This case houses the reduction gears of a floor robot's right drive wheel and is also the wheel's sprung arm. Datum: the wheel axis at the motor's mounting face; X toward the motor, Y down, Z inboard.
- Motor at X 47.1, outboard: boss 6 x 1.2, two M3 threads at Y ±8.5.
- Gear pins 2 x 20, from Z 1, at X 17.1 and 32.1. Gears up to 25 across start at Z 7.8 and 4.2; the axle's gear is 28 across.
- Axle bush 8 x 4 at Z 1.4. A cover closes the case at Z 18.
- A 4 mm pivot pin at (42, 20) turns with the arm, between supports at Z -0.2 and 18.2.
- Stops act near (-15, -15): from above at Z 1 to 3, and after 22 degrees of drop from below at Z 4 to 14.
- A spring pulls 4.1 N at (33, -18.8), Z 17. A switch is pressed at (46, -20.7).
- Load: 9 N at the wheel, Z -10, and 0.25 N m.
- Grease inside, dust outside. 100,000 yearly.

One moulding has to hold every shaft centre and swing as an arm, so I make it an ABS tub with all the seats drawn in one direction. The floor is 1.8 mm, the side wall 1.6. The tub tapers from radius 16.6 at the axle to 14.6 at the motor, following the gears.

The gear pins press into bosses that end 0.2 mm below each gear. The bush presses in against a 1.4 mm lip of the floor.

The pivot tube runs the full 18 mm between its supports, which steadies the arm against a wheel hanging 10 mm outboard. It grips the pin only over the middle 3 mm, bored 3.96. The ends are relieved, so a long pin goes in without a long press.

The stop lug is 6 mm across and runs the full depth, so both stops meet the same lug. It takes a cover screw as well. The spring eye is a 2 mm plate at the inboard face, in line with the spring, and joins the finger that presses the switch.

The part in FreeCAD (millimetres):

```python
"""Right gear case. The sizes and the function below are for the left one, with Y up; the mirror at the end turns Y down."""

import math
import FreeCAD as App
import Part
from FreeCAD import Vector

SIDES = (1, -1)  # the two sides of the line of shafts
WALL = 1.8  # usual wall of the inner mouldings
DRAFT = 0.6
TIGHT = 0.01  # interference of steel in plastic, as a share of the diameter
LEAD_IN = 0.3  # chamfer at the mouth of a seat
COVE = WALL / 2
FLARE = 3  # default angle of lean(); every call here gives its own
LARGE, SMALL = 2.9, 2.2
PILOT = {LARGE: 2.4, SMALL: 1.85}  # at the mouth
BOSS = {LARGE: 6, SMALL: 4.8}
PIVOT = (42, -20)
PIVOT_D = 4
STOP_LUG = (-15, 15)
STOP_LUG_D = 6
FINGER, FINGER_T = (46, 19.5), 2.4
SPRING_EYE, SPRING_EYE_D = (33, 18.8), 5.6
FINE, COARSE = 0.5, 0.6  # modules, 20 degree involute
PINION_TEETH, CLUSTER_TEETH, WHEEL_TEETH = 12, 48, 45
STAGE = FINE * (PINION_TEETH + CLUSTER_TEETH) / 2
WHEEL_STAGE = COARSE * (PINION_TEETH + WHEEL_TEETH) / 2
FIRST_Z = (4.2, 7.2, 12)
SECOND_Z = (7.8, 11.3, 17.6)
END_PLAY = 0.2
GEAR_PIN_D = 2
GEAR_PIN_Z = (1, 21)
CASE_H = 18
WHEEL_CASE_R = (16.6, 14.6)
WHEEL_CASE_SCREWS = [STOP_LUG, (16, -17.9), (WHEEL_STAGE + 2 * STAGE + 10.9, 0)]
BUSH_BORE, BUSH_D, BUSH_L, BUSH_Z = 4, 8, 4, (1.4, 18)
MOTOR_BOSS_D = 6
MOTOR_SCREW_R = 8.5


def lean(height, angle=FLARE):
    """How far a wall at that draft moves over a height."""
    return height * math.tan(math.radians(angle))


def polar(r, angle, centre=(0, 0)):
    return centre[0] + r * math.cos(math.radians(angle)), centre[1] + r * math.sin(math.radians(angle))


def shafts(last_stage):
    """Second cluster, first cluster and motor, from the output."""
    return [(last_stage + k * STAGE, 0) for k in range(3)]


def oblong(x0, x1, y0, y1, r, z):
    centres = [(x1 - r, y1 - r), (x0 + r, y1 - r), (x0 + r, y0 + r), (x1 - r, y0 + r)]
    corners = [[Vector(*polar(r, 90 * k + turn, centre), z) for turn in (0, 45, 90)]
               for k, centre in enumerate(centres)]
    edges = []
    for k, corner in enumerate(corners):
        edges.append(Part.Arc(*corner).toShape())
        edges.append(Part.LineSegment(corner[2], corners[(k + 1) % 4][0]).toShape())
    return Part.Face(Part.Wire(edges))


def link(r0, r1, length, inset, z):
    """Two circles on X and their tangents."""
    a = math.degrees(math.acos((r0 - r1) / length))
    r0, r1 = r0 - inset, r1 - inset
    far = (length, 0)
    p = [Vector(x, y, z) for x, y in (
        polar(r0, a), (-r0, 0), polar(r0, -a),
        polar(r1, -a, far), (length + r1, 0), polar(r1, a, far))]
    return Part.Wire([
        Part.Arc(p[0], p[1], p[2]).toShape(),
        Part.LineSegment(p[2], p[3]).toShape(),
        Part.Arc(p[3], p[4], p[5]).toShape(),
        Part.LineSegment(p[5], p[0]).toShape(),
    ])


def pull(r0, r1, length, z0, z1, draft=DRAFT):
    """Extrudes a link from z0 to z1; it narrows on the way by the draft."""
    inset = lean(abs(z1 - z0), draft)
    return Part.makeLoft([link(r0, r1, length, 0, z0), link(r0, r1, length, inset, z1)], True, True)


def cup(radii, length, z0, z1, r):
    """The outside or the hollow of a tub: pulled from its mouth at z0, and rounded at its floor."""
    body = pull(*radii, length, z0, z1)
    return body.makeFillet(r, [e for e in body.Edges if abs(e.CenterOfMass.z - z1) < 1e-3])


def rib(start, end, thick, z0, z1):
    run = Vector(*end, 0) - Vector(*start, 0)
    body = pull(thick / 2, thick / 2, run.Length, z0, z1)
    angle = math.degrees(math.atan2(run.y, run.x))
    return body.rotated(Vector(0, 0, 0), Vector(0, 0, 1), angle).translated(Vector(*start, 0))


def turned(profile, places, start=0):
    """Revolves a profile of (radius, z) about an upright axis at each place, with the seam at the start angle."""
    points = [Vector(r, 0, z) for r, z in profile]
    section = Part.Face(Part.makePolygon(points + points[:1]))
    body = section.revolve(Vector(0, 0, 0), Vector(0, 0, 1), 360)
    body = body.rotated(Vector(0, 0, 0), Vector(0, 0, 1), start)
    return [body.translated(Vector(*place, 0)) for place in places]


def posts(places, d, z0, z1, draft=DRAFT, start=0):
    """Round bosses, or cored holes, d across at z0 and narrowing toward z1."""
    return turned([(0, z0), (d / 2, z0), (d / 2 - lean(abs(z1 - z0), draft), z1), (0, z1)], places, start)


def holes(places, d, z0, z1, lead=0):
    """Plain holes from z0 to z1, with a lead-in at z0."""
    mouth = [(d / 2 + lead, z0), (d / 2, z0 + math.copysign(lead, z1 - z0))] if lead else [(d / 2, z0)]
    return turned([(0, z0), *mouth, (d / 2, z1), (0, z1)], places)


def cored(places, d, z0, z1):
    """Deep holes with a lead-in at z0 and draft on their core pins."""
    return turned([
        (0, z0),
        (d / 2 + LEAD_IN, z0),
        (d / 2, z0 + math.copysign(LEAD_IN, z1 - z0)),
        (d / 2 - lean(abs(z1 - z0), DRAFT), z1),
        (0, z1),
    ], places)


def gear_tub(radii, last_stage, screw_d, edge):
    """The open case: the motor seats on its floor, and the cluster gears' pins stand in two bosses."""
    second, first, motor = shafts(last_stage)
    tub = cup(radii, motor[0], CASE_H, 0, edge)
    tub = tub.cut(cup([r - 1.6 for r in radii], motor[0], CASE_H, WALL, COVE))
    tub = tub.cut(
        holes([motor], MOTOR_BOSS_D + 0.15, 0, WALL, LEAD_IN)
        + holes([(motor[0], s * MOTOR_SCREW_R) for s in SIDES], screw_d + 0.4, 0, WALL)
    )
    tub = gear_pin_bosses(tub, [first], FIRST_Z[0])
    return gear_pin_bosses(tub, [second], SECOND_Z[0])


def gear_pin_bosses(tub, places, gear_z):
    tub = tub.fuse(posts(places, 4.6, WALL, gear_z - END_PLAY)).removeSplitter()
    return tub.cut(holes(places, GEAR_PIN_D * (1 - TIGHT), gear_z - END_PLAY, GEAR_PIN_Z[0], LEAD_IN))


def toward_axle(point, r):
    share = r / math.hypot(*point)
    return point[0] * share, point[1] * share


def make_left_gear_case():
    lug, ear, inner = WHEEL_CASE_SCREWS
    case = gear_tub(WHEEL_CASE_R, WHEEL_STAGE, 3, COVE)
    case = case.fuse(posts([(0, 0)], BUSH_D + 4, WALL, BUSH_Z[0] + BUSH_L, 1)).removeSplitter()
    case = case.cut(holes([(0, 0)], BUSH_D - 0.08, BUSH_Z[0] + BUSH_L, BUSH_Z[0], 1))
    case = case.cut(holes([(0, 0)], BUSH_BORE + 1, 0, BUSH_Z[0]))
    # pivot tube, stop lug, switch finger and spring eye
    case = case.fuse(posts([PIVOT], PIVOT_D + 4, CASE_H, 0, start=90))
    case = case.fuse(rib(PIVOT, (PIVOT[0], 0.2 - WHEEL_CASE_R[1] - 0.4), 2.2, CASE_H, 0)).removeSplitter()
    case = case.cut(holes([PIVOT], PIVOT_D * (1 - TIGHT), CASE_H, 0))
    for end, land in ((0, CASE_H / 2 - 1.5), (CASE_H, CASE_H / 2 + 1.5)):  # it grips the pin in the middle
        case = case.cut(cored([PIVOT], PIVOT_D + 0.14, end, land))
    case = case.fuse(posts([lug], STOP_LUG_D, CASE_H, 0, start=-45))
    case = case.fuse(rib(lug, toward_axle(lug, WHEEL_CASE_R[0] + 0.2), 3, CASE_H, 0)).removeSplitter()
    case = case.fuse(rib(FINGER, (FINGER[0], WHEEL_CASE_R[1] + 0.2), FINGER_T, CASE_H, 0)).removeSplitter()
    eye = oblong(SPRING_EYE[0] - SPRING_EYE_D / 2, FINGER[0], WHEEL_CASE_R[1] - 0.5, SPRING_EYE[1] + SPRING_EYE_D / 2, 1, CASE_H - 2)
    case = case.fuse(eye.extrude(Vector(0, 0, 2))).removeSplitter()
    case = case.cut(holes([SPRING_EYE], 2, CASE_H, CASE_H - 2))
    # cover screws
    case = case.fuse(posts([ear], BOSS[SMALL], CASE_H, CASE_H - 9, start=90)).removeSplitter()
    case = case.fuse(posts([inner], BOSS[SMALL] + 0.6, WALL, CASE_H, 1)).removeSplitter()
    case = case.cut(cored(WHEEL_CASE_SCREWS, PILOT[SMALL], CASE_H, CASE_H - 9))
    case = case.cut(posts([lug, inner], 2.2, 0, CASE_H - 10.5))
    return case.removeSplitter()


part = make_left_gear_case()

result = part.mirror(Vector(0, 0, 0), Vector(0, 1, 0))
Part.show(result)
```
